- Joins the swing reducer of a painting robot to the turret above it, and turns with the turret. 300 a year.
- Datum: the reducer's output face, z = 0, on the swing axis.
- Reducer: flange meets this part at z = 50; body 245 mm across, reaching z = 90; sixteen M10 screws on a 268 mm circle, from below.
- Its centre gear, 148 mm across, meets a motor gear at z = 94 to 112.
- Motor: flange at z = 145, 94 mm off the axis, pilot 110, four M8 on 145.
- A 60 mm cable sleeve ends at z = 130; its lip seal is 72 by 8. The motor gear's seal is 65 by 8. Grease must stay in.
- Turret floor: z = 145, screws on a 320 mm circle, driven from below.
- Swing stop: buffers 30 mm across act at radius 220, z = 70, from both sides, with up to 80 kN.
- Loom bracket: stands on the top face, z = 145, on two M6 screws 22 mm apart, 60 mm from the axis on the side away from the motor.
- Pins and plugs: two 8 mm dowels to the turret on the 320 mm circle; a 6 mm pin from the base, at radius 160, enters the stop arm with the axis at zero; two M10x1 grease plugs.

The part is a gear room, a seat for reducer and motor and a stop arm in one, so I cast it in ductile iron and bore it from both ends. Separate from the turret, it can be machined and filled with its drive on a bench.

The reducer's 245 mm bore runs on to z = 118 as the gear room. Outside, a 290 mm rim holds the M10 threads, then the body narrows to 272 mm, which leaves a 13.5 mm wall. Ten M12 screws rise past rim and waist and go through the 372 mm top flange.

The stop lug is 36 mm thick at the buffers. At the rim, 75 mm inward, 80 kN bends it with 6 kN m. A plain 36 by 56 section would see about 500 MPa, so a gusset thickens the root to about 60 mm and brings that down to some 190 MPa. Both buffers screw to its flat sides.

The part in build123d (millimetres):

```python
"""Gear case."""

import math
from collections import namedtuple
from build123d import *

def polar(radius, angle, centre=(0, 0)):
    return centre[0] + radius * math.cos(math.radians(angle)), centre[1] + radius * math.sin(math.radians(angle))


def bolt_circle(diameter, count, start=0, centre=(0, 0)):
    return [polar(diameter / 2, start + 360 * k / count, centre) for k in range(count)]


def corners(length, width, centre=(0, 0)):
    return [(centre[0] + i * length / 2, centre[1] + j * width / 2) for i, j in ((1, 1), (-1, 1), (-1, -1), (1, -1))]


def oblong(length, width, radius, centre=(0, 0)):
    """The corner circles of a rounded rectangle."""
    return [(x, y, radius) for x, y in corners(length - 2 * radius, width - 2 * radius, centre)]


def facing(origin, normal, across=None):
    """A place on a face, with Z out of the metal."""
    return Plane(origin, x_dir=across, z_dir=normal).location


def up(z):
    return Pos(0, 0, z)


def down(z):
    return Pos(0, 0, z) * Rot(180, 0, 0)


def on(frame, spots, z=0, turned_over=False):
    return [frame * Pos(x, y) * (down(z) if turned_over else up(z)) for x, y in spots]


Holes = namedtuple("Holes", "places d depth kind", defaults=("drill",))
PITCH = {3: 0.5, 4: 0.7, 5: 0.8, 6: 1, 8: 1.25, 10: 1.5, 12: 1.75, 14: 2, 16: 2, 20: 2.5}
CLEAR = {3: 3.4, 4: 4.5, 5: 5.5, 6: 6.6, 8: 9, 10: 11, 12: 13.5, 14: 15.5, 20: 22}
COUNTERBORE = {4: 7.5, 5: 10, 6: 11, 8: 15, 10: 18, 12: 20, 14: 24, 20: 36}
COUNTERSINK = 12  # for countersunk M5 screws; this part has none
PORT = 10
DRAFT = math.tan(math.radians(1.2))
LEAD = 0.5  # lead-in chamfer
SEAL_LEAD = (1.5, 2.6)  # the 30 degree lead-in for an O-ring or a lip: across and along
ZERO_PIN = 6
HERE = Location()
Motor = namedtuple("Motor", "kw torque frame pilot circle screw length shaft shaft_length kg")
MOTORS = {1: Motor(3, 9.6, 130, 110, 145, 8, 225, 22, 38.5, 15), 2: Motor(5.5, 17.5, 130, 110, 145, 8, 286, 22, 38.5, 21.5), 3: Motor(2.5, 8, 100, 95, 115, 8, 223, 22, 38.5, 8.7),
          4: Motor(0.75, 2.4, 80, 70, 90, 6, 142, 19, 35, 3.3), 6: Motor(0.4, 1.27, 80, 70, 90, 6, 112, 19, 35, 2.4)}
MOTORS[5] = MOTORS[4]
Reducer = namedtuple("Reducer", "carrier case flange flange_from seat length sleeve case_bolts carrier_bolts teeth ratio rated tilt kg turn")
LARGE = Reducer(200, 245, 290, 22, 50, 90, 60, (268, 16, 10), (160, 12, 14), 72, 59, 2940, 8000, (11.5, 21, 2.2), 0)
SMALL = Reducer(160, 200, 238, 18, 42, 72, 50, (219, 12, 8), (120, 12, 10), 52, 63, 1080, 2500, (6.5, 10.5, 1.1), -13)
REDUCERS = {1: LARGE, 2: LARGE, 3: SMALL}
MODULE = 2
GEAR_ROOM, MOTOR_SEAT = 28, 55  # the gear room's floor and the motor's flange, past the reducer's end
SLEEVE_SEAL = {60: 72, 50: 65}  # DIN 3760 lip seals, 8 wide
SEAL_WIDTH = 8
INPUT_TEETH = 22
INPUT_LAND = 50
INPUT_SEAL_AT = 13  # the floor of its seat, under the motor's flange


def motor_offset(reducer):
    return MODULE * (reducer.teeth + INPUT_TEETH) / 2


def motor_place(reducer):
    return Pos(motor_offset(reducer), 0, reducer.length + MOTOR_SEAT) * Rot(0, 0, reducer.turn)


def bolts(pattern):
    return bolt_circle(pattern[0], pattern[1], 180 / pattern[1])


def seat_bores(axis):
    """What a housing is bored to for a drive, (diameter, from, to, centre): those from the reducer's side, and those from the motor's."""
    reducer = REDUCERS[axis]
    floor, face, motor = reducer.length + GEAR_ROOM, reducer.length + MOTOR_SEAT, (motor_offset(reducer), 0)
    return ([(reducer.case, reducer.seat, floor, (0, 0)), (SLEEVE_SEAL[reducer.sleeve], floor, floor + SEAL_WIDTH, (0, 0)),
             (reducer.sleeve + 2, floor + SEAL_WIDTH, floor + 14, (0, 0)), (reducer.sleeve - 8, floor + 14, face + 1, (0, 0))],
            [(MOTORS[axis].pilot, face, face - 5, motor), (SLEEVE_SEAL[INPUT_LAND], face - 5, face - INPUT_SEAL_AT, motor), (INPUT_LAND + 6, face - INPUT_SEAL_AT, floor - 1, motor)])


def motor_screws(axis):
    return bolt_circle(MOTORS[axis].circle, 4, 45)


def seat_holes(axis, frame):
    reducer = REDUCERS[axis]
    return [Holes([frame * Pos(x, y) * down(reducer.seat) for x, y in bolts(reducer.case_bolts)], reducer.case_bolts[2], 19, "tap"),
            Holes(on(frame * motor_place(reducer), motor_screws(axis)), MOTORS[axis].screw, 17, "tap")]


LOOM_BRACKET_SCREWS = [(-32, 11), (-32, -11)]


def bracket_place(reducer, angle, sunk=0):
    return Rot(0, 0, angle + 180) * Pos(2 - reducer.sleeve / 2, 0, reducer.length + MOTOR_SEAT - sunk)


Stop = namedtuple("Stop", "buffer radius lug flare block width")
STOPS = {1: Stop("Large", 220, 18, 0, 14, 56), 2: Stop("Large", 172, 20, 16, 35, 44), 3: Stop("Small", 160, 12, 0, 16, 36)}


def buffer_seat(stop, side=1):
    """On the lug, which lies along X."""
    return facing((stop.radius, side * stop.lug, 0), (*polar(1, side * (90 + stop.flare)), 0))


FOOT = 640
ZERO_1 = [(160, 0)]
NECK = [(145, LARGE.seat), (145, 78), (136, 84), (136, 102), (166, 129), (183, 130), (186, 133), (186, LARGE.length + MOTOR_SEAT)]
LUG_1 = (120, 81)  # the radius at which the lug begins, and the height of its middle
NECK_LUG, NECK_BUFFER_AT = oblong(120, STOPS[1].width, 5, (LUG_1[0] + 60, LUG_1[1])), 70  # the side of the lug, and the height of its buffers
NECK_GUSSET = ((0, 102, 54), (12, 102, 53), (31, 20, 52))  # it thickens the lug toward its root: distance from the middle, length and height
DRIVE_1 = Rot(0, 0, 120)
NECK_BOLTS, NECK_GRIP = [polar(160, a) for a in (15, 50, 85, 155, 180, 210, 240, 270, 305, 345)], 14
NECK_DOWELS = [polar(160, a) for a in (32, 225)]
NECK_BRACKET = DRIVE_1 * bracket_place(LARGE, 180)
NECK_BUFFERS = [up(NECK_BUFFER_AT) * buffer_seat(STOPS[1], side) for side in (1, -1)]
NECK_PORTS = [facing((*polar(136, a), 94), (*polar(1, a), 0)) for a in (255, 75)]
NECK_COUNTERBORES = [Holes(on(HERE, NECK_BOLTS, NECK[-1][1] - NECK_GRIP - 20, True), COUNTERBORE[12], 20, "flat")]
NECK_HOLES = [*seat_holes(1, DRIVE_1), Holes(on(HERE, NECK_BOLTS, NECK[-1][1]), CLEAR[12], NECK_GRIP), Holes(on(HERE, NECK_DOWELS, NECK[-1][1]), 8, 10, "ream"),
              Holes(on(NECK_BRACKET, LOOM_BRACKET_SCREWS), 6, 13, "tap"), Holes(NECK_PORTS, PORT, 15, "port"), Holes(NECK_BUFFERS, 6, 11, "tap"),
              Holes(on(HERE, ZERO_1, LARGE.seat + 2, True), ZERO_PIN, STOPS[1].width + 2, "ream")]


def outline(circles, inset=0, z=0):
    """A belt laid anticlockwise round circles (x, y, radius); a negative radius is a hollow."""
    rounds = [((x, y), r - inset) for x, y, r in circles]
    if len(rounds) == 1:
        return Wire.make_circle(rounds[0][1], Plane((*rounds[0][0], z)))
    pairs = list(zip(rounds, rounds[1:] + rounds[:1]))
    normals = [math.degrees(math.atan2(b[1] - a[1], b[0] - a[0]) - math.acos((ra - rb) / math.dist(a, b))) for (a, ra), (b, rb) in pairs]
    edges = []
    for k, ((a, ra), (b, rb)) in enumerate(pairs):
        sweep_angle = (normals[k] - normals[k - 1]) % 360 - (360 if ra < 0 else 0)
        edges.append(Edge.make_three_point_arc(*((*polar(ra, normals[k - 1] + sweep_angle * t, a), z) for t in (0, 0.5, 1))))
        edges.append(Edge.make_line((*polar(ra, normals[k], a), z), (*polar(rb, normals[k], b), z)))
    return Wire(edges)


def drafted(circles, z0, z1, parting, inset=0):
    """A block that is widest at the parting."""
    return Solid.make_loft([outline(circles, inset + abs(z - parting) * DRAFT, z) for z in sorted({z0, z1, min(max(parting, z0), z1)})], ruled=True)


def chamfered(profile):
    """The corners of a closed profile; (r, z, c) is a corner that is broken by c."""
    points = []
    for k, (r, z, *size) in enumerate(profile):
        for other in (profile[k - 1], profile[(k + 1) % len(profile)]) if size else ():
            t = size[0] / math.dist((r, z), other[:2])
            points.append((r + (other[0] - r) * t, z + (other[1] - z) * t))
        if not size:
            points.append((r, z))
    return points


def half_section(profile):
    """The sketch of a closed profile (radius, z)."""
    return Face(Wire.make_polygon([(r, 0, z) for r, z in chamfered(profile)]))


def revolved(profile):
    return Solid.revolve(half_section(profile), 360, Axis.Z)


def rod(diameter, z0, z1, centre=(0, 0)):
    return Solid.make_cylinder(diameter / 2, z1 - z0, Plane((*centre, z0)))


def hole_profile(holes):
    r, depth, point = holes.d / 2, holes.depth, math.tan(math.radians(31))
    if holes.kind == "tap":
        core, drilled = r - PITCH[holes.d] / 2, depth + 3 * PITCH[holes.d]
        return [(0, 1), (r, 1), (r, -depth), (core, -depth), (core, -drilled), (0, -drilled - core * point)]
    if holes.kind == "sunk":
        return [(0, 1), (COUNTERSINK / 2 + 1, 1), (r, r - COUNTERSINK / 2), (r, -depth), (0, -depth - r * point)]
    return [(0, 1), (r, 1), (r, -depth), (0, -depth - r * point * (holes.kind != "flat"))]


def drill(*tables):
    """Takes the holes out of the piece in hand."""
    if tables:
        add([place * revolved(hole_profile(holes)) for holes in tables for place in holes.places], mode=Mode.SUBTRACT, clean=False)


def bore(frame, diameter, mouth, floor, centre=(0, 0), lead=(LEAD, LEAD)):
    """Takes a bore with a lead-in out of the piece in hand."""
    r, way = diameter / 2, math.copysign(1, floor - mouth)
    add(frame * Pos(*centre) * revolved([(0, mouth), (r + lead[0], mouth), (r, mouth + way * lead[1]), (r, floor), (0, floor)]), mode=Mode.SUBTRACT, clean=False)


def bore_seat(axis, frame):
    (case, *others), motor_side = seat_bores(axis)
    bore(frame, *case, lead=SEAL_LEAD)
    for size in others + motor_side:
        bore(frame, *size)


def gear_case_body():
    (r0, z0), (r1, z1) = NECK[0], NECK[-1]
    with BuildPart() as body:
        revolve(half_section([(0, z0 - 10), (r0, z0 - 10), *NECK[1:-1], (r1, z1 + 10), (0, z1 + 10)]))
        add(Rot(90, 0, 0) * drafted(oblong(4 * r1, z1 - z0 + 12, 10, (0, (z0 + z1) / 2)), -r1 - 1, r1 + 1, 0), mode=Mode.INTERSECT)
        add(Rot(90, 0, 0) * drafted(NECK_LUG, -STOPS[1].lug, STOPS[1].lug, 0))
        sections = sorted({(side * y, length, height) for y, length, height in NECK_GUSSET for side in (1, -1)})
        add(Rot(90, 0, 0) * Solid.make_loft([outline(oblong(length, height, 5, (LUG_1[0] + length / 2, LUG_1[1])), z=y) for y, length, height in sections], ruled=True))
    return body.part


with BuildPart() as case:
    add(gear_case_body())
    add(rod(2 * FOOT, NECK[0][1], NECK[-1][1]), mode=Mode.INTERSECT)
    bore_seat(1, DRIVE_1)
    drill(*NECK_COUNTERBORES, *NECK_HOLES)

result = case.part
```
